Six seats on a robot's tray each hold one round work pallet. A loading arm lifts pallets off and sets them down all day, among swarf and coolant.

The pallet is 176 mm across. From its flat underside a spigot of 16 mm length points down, 83.8 mm in diameter for the first 5 mm and then tapering at 15° a side to 77.9 mm at its tip, and an 8.5 mm hole, 55 mm from its centre, fixes its heading. The underside must lie 34 mm above the tray.

The tray is 12 mm thick. At each place it has a 96 mm bore and four M6 threads on a 112 mm circle, at 45° to the line through the heading hole. The closest places are 248 mm apart between centres, and at the middle ones the tray's edge leaves room for 134 mm across.

A loaded pallet weighs up to 90 kg. It must find its place if set down a little off centre, and must not stand on chips. We need 1,200 a year.

A ring suits turning, with only its top and holes left to the mill, and at 1,200 a year one shape for all six places pays. It is 6061, anodised so that steel chips and constant set-downs wear it slowly.

The ring is 130 mm across and 34 mm high, with an 84 mm bore, 0.2 mm over the pallet's spigot. A 3 mm chamfer at the bore's mouth catches a spigot that comes down off centre. The bore runs right through and opens into the tray's own hole, so chips fall away and don't pack under the spigot. A flat top, 18 mm wide all round, would hold chips for the pallet to stand on. So the top is cut down by 4 mm between six pads, each 12 mm wide, which leaves less than a quarter of that face. The gaps are open to the bore and to the outer edge, and a chip less than 4 mm high that stays in one doesn't touch the pallet. The pads keep the chamfer, and lead the spigot in past the gaps.

A chip on a pad would still lift the pallet, so the loading arm's designer is asked for an air nozzle that blows all six pads clean before each set-down. Without that nozzle a pallet can still come to stand on chips.

Below, a lip of 95.8 mm diameter and 3 mm depth centres the ring in the tray. Four M6 x 35 screws in the gaps hold it, and use the full 12 mm of the tray's thread. Their heads are sunk 7 mm below the gaps' floor, so that they don't stop the chips.

An 8 mm reamed hole in a gap, 10 mm deep and 55 mm from the centre, takes a dowel that stands up into the pallet's 8.5 mm hole and sets its heading. The dowel is 20 mm long: 8 mm is pressed in, 4 mm crosses the gap and 8 mm enters the pallet.

The part in CadQuery (millimetres):

```python
"""Nest."""

import math
import cadquery as cq

CLEAR = {3: 3.4, 4: 4.5, 5: 5.5, 6: 6.6, 8: 9, 10: 11}  # clearance holes
LEAD_IN = 0.5
COUNTERBORE_M6 = (11, 7)
NEST_D, NEST_H, NEST_BORE, NEST_PCD = 130, 34, 84, 112
NEST_PILOT, NEST_PIN_AT = (96, 3), (0, 55)
NEST_CHAMFER = 3
NEST_PADS, NEST_GAP = (6, 12), 4  # pads that carry the pallet: how many, how wide; depth of the gaps that shed chips between them
NEST_FLOOR = NEST_H - NEST_GAP


def turned(profile, origin=(0, 0, 0)):
    """A half section (r, z), revolved about z."""
    return cq.Workplane("XZ", origin=origin).polyline(profile).close().revolve(360, (0, 0), (0, 1))


def reamed(at, d, depth, lead_in=LEAD_IN):
    """The cutter for a reamed hole, down from a point."""
    r = d / 2
    return turned([(0, 0), (r + lead_in, 0), (r, -lead_in), (r, -depth), (0, -depth - r / math.tan(math.radians(59)))], at)


def nest_gaps():
    """What is milled off the ring's top between the pads; it also breaks the edges of the gaps' floor."""
    r, bore, c, (count, width) = NEST_D / 2, NEST_BORE / 2, LEAD_IN, NEST_PADS
    ring = turned([(bore - 1, NEST_FLOOR - c - 1), (bore + c, NEST_FLOOR), (r - c, NEST_FLOOR), (r + 1, NEST_FLOOR - c - 1),
                   (r + 1, NEST_H + 1), (bore - 1, NEST_H + 1)])
    pads = cq.Workplane("XY").polarArray(r, 0, 360, count).rect(r, width).extrude(NEST_H + 2)
    return ring.cut(pads)


r, bore, pilot, c = NEST_D / 2, NEST_BORE / 2, NEST_PILOT[0] / 2 - 0.1, LEAD_IN
result = (
    turned([(bore, -NEST_PILOT[1]), (pilot - c, -NEST_PILOT[1]), (pilot, c - NEST_PILOT[1]), (pilot, 0), (r, 0), (r, NEST_H - 2), (r - 2, NEST_H),
            (bore + NEST_CHAMFER, NEST_H), (bore, NEST_H - NEST_CHAMFER)])
    .cut(nest_gaps())
    .cut(reamed((*NEST_PIN_AT, NEST_FLOOR), 8, 10))
    .copyWorkplane(cq.Workplane("XY", origin=(0, 0, NEST_FLOOR)))
    .polarArray(NEST_PCD / 2, 45, 360, 4)
    .cboreHole(CLEAR[6], *COUNTERBORE_M6)
)
```
